A gear reducer on a cart's drive axle is kept from turning by an arm that ends in a rubber-metal bush, 50 mm in diameter and 50 mm long with a 20 mm bore. We need the fixed point for that bush on the frame. It stands on a vertical steel plate, 230 mm above the axle and parallel to it, and the plate's top edge is 280 mm above the axle. The bush's near end is 35.5 mm from the plate. An M20 screw comes through the bush and reaches 30 mm beyond it. At peak torque the arm pulls sideways with 6.7 kN at the bush's middle, in either direction; 120 are needed a year.

Sawn round bar is all that this needs: two square ends and a thread. The length is the 35.5 mm between plate and bush. The M20 thread goes right through, so the screw holds over its full 30 mm, one and a half diameters.

The pull acts 35.5 + 25 = 60.5 mm from the plate and makes 0.41 kN m. On a 70 mm bar with its threaded hole, 33.4 cm³, that is 12 MPa, so the diameter serves the weld and the bush rather than the bar. It gives a long weld ring on a wide base, and a face that covers the whole end of the bush.

At 35 mm radius the lug also leaves 15 mm to the plate's top edge for the weld. S355 welds readily to the plate.

The part in build123d (millimetres):

```python
"""Torque lug."""

from build123d import *

BEAM_IN = 450
WHEEL_PLATE_T = 25
INNER_FACE_X = BEAM_IN - WHEEL_PLATE_T
REDUCER_X = 255
REDUCER_FACE = 102
ARM_T = 15
ARM_BUSH = (50, 20, 50)
ARM_X = REDUCER_X + REDUCER_FACE + ARM_T / 2
LUG_D, LUG_L = 70, INNER_FACE_X - ARM_X - ARM_BUSH[2] / 2

with BuildPart() as lug:
    with BuildSketch():
        Circle(LUG_D / 2)
    extrude(amount=LUG_L)
    Hole(ARM_BUSH[1] / 2)

result = lug.part
```
